A screw jack's shaft pushes down on a ring of rolling balls. The part wanted here sits between the two, turns with the shaft and gives the balls their track.

Measure heights from the shaft's shoulder, which bears on the part's back.

1. It fits a 25 mm j6 shaft. The shoulder is 35 mm across, with a fillet of up to R0.6.
2. It runs on 15 steel balls of 6 mm, on a 33.5 mm pitch circle, with their centres 5.45 mm from the shoulder. It must centre itself on them.
3. The ball cage comes as near as 3.6 mm to the shoulder plane and must not be touched.
4. It turns inside a fixed 42 mm bore.
5. It carries 25 kN standing without harmful dents, and 6 kN at 300 rpm for 500 hours, shared evenly by the balls.
6. It works in clean grease at up to 80 °C.

We need 300,000 a year.

At 25 kN each ball presses with 1,667 N on a tiny spot, so the track must be hard and must wrap round the ball. I choose 100Cr6, turned from tube, hardened to 58–64 HRC and tempered at 160 °C. Back, bore and track are ground afterwards, because quenching warps the ring.

The groove's radius is 3.24 mm, 0.54 of the ball diameter and the widest for which the standard load ratings hold. It is 0.4 mm deep and centres the ring on the balls. Ball centres at 5.45 mm put its floor 2.45 mm from the back, so the ring is 2.85 mm thick and stays 0.75 mm from the cage. Thickness under the groove may vary by only 0.010 mm, so that all the balls share the load.

The bore is 25 mm, +0/-0.010, for a close fit. Corners of 0.8 mm on the back clear the R0.6 fillet. The outside, 41.8 mm, leaves 0.1 mm a side in the fixed bore, so its size and run-out need checking.

CAD program (CadQuery, mm):

```python
"""Shaft washer, upside down from how it sits in the jack: its back lies on z = 0 and its track faces up."""

import cadquery as cq

BORE = 25  # shaft washer, on a 25 j6 shaft
NOMINAL_HEIGHT = 11  # 0/-0.25, between the shoulders of shaft and housing
HEIGHT = NOMINAL_HEIGHT - 0.1  # near the middle of that band
SHAFT_WASHER_OUTSIDE = 41.8  # clear of the housing
CORNER = 0.8  # both edges of a washer's back, clear of a shoulder's R0.6 fillet
EDGE_BREAK = 0.2  # both edges of its ball side
BALL = 6
PITCH_RADIUS = 16.75
GROOVE_RADIUS = 0.54 * BALL  # the widest that the ratings allow
GROOVE_DEPTH = 0.4
GROOVE_FLOOR = (HEIGHT - BALL) / 2
WASHER = GROOVE_FLOOR + GROOVE_DEPTH
bore = BORE
outside = SHAFT_WASHER_OUTSIDE

ring = (
    cq.Workplane("XY")
    .circle(outside / 2)
    .circle(bore / 2)
    .extrude(WASHER)
    .faces("<Z")
    .edges()
    .fillet(CORNER)
    .faces(">Z")
    .edges()
    .chamfer(EDGE_BREAK)
)

raceway = (
    cq.Workplane("XZ")
    .moveTo(PITCH_RADIUS, GROOVE_FLOOR + GROOVE_RADIUS)
    .circle(GROOVE_RADIUS)
    .revolve(360, (0, 0, 0), (0, 1, 0))
)

result = ring.cut(raceway)
```
